A small video camera hangs between two upright plates in the nose of a drone. The pilot slackens four screws, tilts it and tightens them again. Design the upright, 6,000 a year.

Datum: Y forward from the body centre, Z up from the underside of the floor plate.
- Floor plate: Z 0 to 2.5, with a slot centred at Y 60.
- Roof plate: Z 32.5 to 34.5, with slots at Y 50.5 and 60. It is screwed down onto posts that end at Z 32.5.
- All slots are 5.7 x 2.1 mm.
- Camera: tilt axis at Y 57, Z 14.5. One M2 screw is on the axis; a second is 6.5 mm from it, straight above when the camera is level. Tilt is 0 to 40° up, with a stop at each end.
- Posts limit the plate to between Y 31.5 and 65.5.

The camera weighs 8.3 g and sees 86 m/s². The plate must not rattle.

The load is tiny, 0.0083 x 86 = 0.7 N, so fit matters more than strength. I rout the plate from 2 mm phenolic laminate, which enters the 2.1 mm slots with 0.05 mm a side. Stock sheet can be about 0.2 mm thicker than its nominal size and would not go in, so I order it sanded to between 1.9 and 2.0 mm.

One tab goes into the floor and two into the roof. The lower one stops 0.15 mm short of the floor's outer face. The upper two stop 0.35 mm short of the roof's, as errors in the routed height and the posts can take up 0.2 mm of that, so nothing stands proud. The upper shoulder is at Z 32.3, 0.2 mm below the ends of the posts. A shoulder 0.04 mm above them, for the roof plate to clamp, would not surely stop the rattle: the routed height and the posts can each be 0.1 mm out, which would give anything from a gap of 0.16 mm to an upright 0.24 mm too tall, which holds the roof off its posts. At Z 32.3 the same errors leave a gap of 0 to 0.4 mm, so the roof always seats. The tabs and shoulders are bedded in neutral-cure silicone at assembly, with the upright pressed down onto the floor; once cured, it fills the gaps and stops the rattle. Holes of 1.2 mm at the tab roots clear the corners a round cutter would leave.

The pivot is a plain 2.2 mm hole. Above it, a slot of the same width runs 40° round a 6.5 mm radius, and its ends are the stops.

The front edge at Y 65 clears the post by 0.5 mm. The rear edge slopes, and a three-cornered window behind the camera saves mass.

The model, in FreeCAD:

```python
"""Side plate. x is the frame's Y, y the frame's Z. The ends of the curved slot stop the camera"""

import math
import FreeCAD as App
import Part
from FreeCAD import Vector

ARM_T = 5.5
PLATE_T = 2.5
TOP_T = 2
SIDE_T = 2  # sheet sanded to between 1.9 and 2.0, to enter the slots
REAR_BAY = 22  # clear height under the roof plate, behind the camera
ARM_Z = PLATE_T
UPPER_Z = ARM_Z + ARM_T
DECK_Z = UPPER_Z + PLATE_T
TOP_Z = DECK_Z + REAR_BAY
ROOF_Z = TOP_Z + TOP_T
M2_CLEAR = 2.2
RELIEF_D = 1.2  # drilled in the corners of tabs and their slots
PLAY = 0.15  # the tabs end at least so far short of the outer faces of floor and roof
HEAD_GAP = 0.2  # the upper shoulder stops so far below the ends of the posts, and its tabs drop with it; silicone fills the gap
CAMERA_Y, CAMERA_Z = 57, 14.5  # the tilt axis
TILT_MAX = 40
LOCK_R = 6.5  # from the pivot screw to the locking screw
TAB_L = 5.6
TAB_Y = 60
TOP_TABS_Y = (50.5, TAB_Y)
SIDE_FRONT_Y, SIDE_FOOT_Y, SIDE_HEAD_Y = 65, 44, 35
SIDE_WINDOW = [(39.5, 28.5, 1), (47.5, 28.5, 1), (47.5, 6, 1)]


def contour(corners):
    """A face inside the corners, each rounded by its radius."""
    points = [Vector(x, y, 0) for x, y, _ in corners]
    ends = []
    for before, corner, after, (*_, radius) in zip(points[-1:] + points, points, points[1:] + points[:1], corners):
        come, go = (corner - before).normalize(), (after - corner).normalize()
        half = come.getAngle(go) / 2
        reach = radius * math.tan(half)
        middle = corner + (go - come).normalize() * (radius / math.cos(half) - radius)
        ends.append((corner - come * reach, middle, corner + go * reach, come))
    edges = []
    for (_, _, start, _), (end, middle, leave, come) in zip(ends[-1:] + ends, ends):
        assert (end - start).dot(come) > 0.01, f"two radii overlap at {end}"
        edges.append(Part.LineSegment(start, end).toShape())
        if leave != end:
            edges.append(Part.Arc(end, middle, leave).toShape())
    return Part.Face(Part.Wire(edges))


def tab(y, root, end):
    way = math.copysign(TAB_L / 2, root - end)
    return [(y - way, root, 0), (y - way, end, 0.6), (y + way, end, 0.6), (y + way, root, 0)]


def polar(radius, angle):
    angle = math.radians(angle)
    return Vector(radius * math.cos(angle), radius * math.sin(angle), 0)


def slot_arc(center, radius, start, end, width):
    """A face along an arc, with round ends."""
    r = width / 2
    inner, outer = radius - r, radius + r
    middle = (start + end) / 2
    arcs = [
        (polar(outer, start), polar(outer, middle), polar(outer, end)),
        (polar(outer, end), polar(radius, end) + polar(r, end + 90), polar(inner, end)),
        (polar(inner, end), polar(inner, middle), polar(inner, start)),
        (polar(inner, start), polar(radius, start) + polar(r, start - 90), polar(outer, start)),
    ]
    return Part.Face(Part.Wire([Part.Arc(*[center + p for p in arc]).toShape() for arc in arcs]))


shoulder = TOP_Z - HEAD_GAP
foot = tab(TAB_Y, ARM_Z, PLAY)
head = [corner for y in reversed(TOP_TABS_Y) for corner in tab(y, shoulder, ROOF_Z - HEAD_GAP - PLAY)]
up = Vector(0, 0, SIDE_T)
camera = Vector(CAMERA_Y, CAMERA_Z, 0)

part = contour([(SIDE_FOOT_Y, ARM_Z, 2), *foot, (SIDE_FRONT_Y, ARM_Z, 0.5), (SIDE_FRONT_Y, shoulder, 0.5),
                *head, (SIDE_HEAD_Y, shoulder, 1.5)]).extrude(up)
part = part.cut(contour(SIDE_WINDOW).extrude(up))
part = part.cut(slot_arc(camera, LOCK_R, 90, 90 + TILT_MAX, M2_CLEAR).extrude(up))
part = part.cut(Part.makeCylinder(M2_CLEAR / 2, SIDE_T, camera))
for y, z, radius in foot + head:
    if not radius:
        part = part.cut(Part.makeCylinder(RELIEF_D / 2, SIDE_T, Vector(y, z, 0)))

result = part
Part.show(result)
```
